Under the seat cushion of a massage chair, a cloth sling carries the sitter while rollers push up through it from below. This part holds the sling's edges. Take x forward and y from the middle.

- Support: steel flanges on both sides, level, from y = 212 outward, x = 30 to 480.
- Fixing points: M6 threads at x = 135 and 375, y = ±229.
- Other screw heads stand up from the flanges, 10.5 mm across and 3.3 mm high, at x = 65, 195, 315 and 445, y = ±220. They should be reachable from above.
- Rollers: within y = ±100, from behind the seat to x = 382.
- Cushion above: 556 mm wide, x = 70 to 494.
- Load: a 136 kg sitter, 1,334 N. At 20° of sag the sling also pulls each side inward with 1.8 kN.
- 200 pieces a year.

The sling wants a broad edge for glue and staples, so I rout the part from 12 mm plywood.

It is a U, open to the rear, because the rollers travel back past it. The opening is 270 mm wide and ends at x = 387, just ahead of the rollers' reach. In front an 85 mm strip joins the two sides and resists the sling's inward pull. Outside it measures 392 × 556 mm and stays under the cushion.

Each side overhangs its flange by 77 mm. Half the sitter there gives 51 N·m, and the sling's pull on the top face adds 11; over 307 mm of length that is about 8 MPa. The same loads pry at the screws, 17 mm behind the flange's edge, with about 2 kN each, so they need large washers.

Four 6.6 mm holes take the M6 screws. Six 12 mm holes clear the other heads from x = 195 on, which can then be undone through the board. The pair at x = 65 stays free behind it: the board starts at x = 80, almost 10 mm ahead of those heads.

The part in build123d (millimetres):

```python
"""Seat board."""

import math
from build123d import *

RIGHT, LEFT = -1, 1  # the sitter's sides, as the sign of y
SIDES = (RIGHT, LEFT)
RAIL_Y = 205
PLATE = 4
LEDGE = (40, 20, 3)
BOARD_SCREW_X, HANGER_SCREW_X, HANGER_SCREW_Y = (135, 375), (65, 195, 315, 445), 220
SEAT_BOARD_T = 12
SEAT_PAD_X = (70, 494)
SEAT_PAD = [(-278, -90), (278, -90), (278, 30, 24), (138, 25, 200), (0, 19, 200), (-138, 25, 200), (-278, 30, 24)]
Z = Vector(0, 0, 1)


def outline(corners, grow=0):
    """A flat face through corners (x, y, radius), grown all round."""
    if sum(a[0] * b[1] - a[1] * b[0] for a, b in zip(corners, corners[1:] + corners[:1])) < 0:
        corners = corners[::-1]
    points = [Vector(c[0], c[1]) for c in corners]
    edges, ends = [], []
    for k, corner in enumerate(corners):
        into, out = (points[k] - points[k - 1]).normalized(), (points[(k + 1) % len(points)] - points[k]).normalized()
        turn = math.atan2(into.cross(out).Z, into.dot(out))
        tip = points[k] + (into + out).cross(Z) * (grow / (1 + into.dot(out)))
        radius = corner[2] + grow * math.copysign(1, turn) if corner[2:] else 0
        reach = radius * abs(math.tan(turn / 2))
        ends.append((tip - into * reach, tip + out * reach))
        if radius:
            edges.append(Edge.make_tangent_arc(ends[-1][0], into, ends[-1][1]))
    edges += [Edge.make_line(a[1], b[0]) for a, b in zip(ends, ends[1:] + ends[:1])]
    return Face(Wire(edges))


def flat(corners, thick, holes=(), windows=(), grow=0):
    """A piece cut from sheet, with holes (x, y, d)."""
    with BuildPart() as part:
        with BuildSketch():
            add(outline(corners, grow))
            for window in windows:
                add(outline(window), mode=Mode.SUBTRACT)
            for x, y, d in holes:
                with Locations((x, y)):
                    Circle(d / 2, mode=Mode.SUBTRACT)
        extrude(amount=thick)
    return part.part


LEDGE_Y = RAIL_Y + PLATE + LEDGE[0] / 2
BOARD_SCREWS, HANGER_SCREWS = [(x, LEDGE_Y) for x in BOARD_SCREW_X], [(x, HANGER_SCREW_Y) for x in HANGER_SCREW_X]
BOARD_X = (SEAT_PAD_X[0] + 10, SEAT_PAD_X[1] - 22)

(rear, front), half = BOARD_X, SEAT_PAD[1][0]
holes = [(x, y, 6.6) for x, y in BOARD_SCREWS] + [(x, y, 12) for x, y in HANGER_SCREWS[1:]]
side = [(front, half, 10), (rear, half, 10), (rear, 135, 10), (front - 85, 135, 30)]

result = flat(side + [(x, -y, r) for x, y, r in side[::-1]], SEAT_BOARD_T, [(x, s * y, d) for x, y, d in holes for s in SIDES])
```
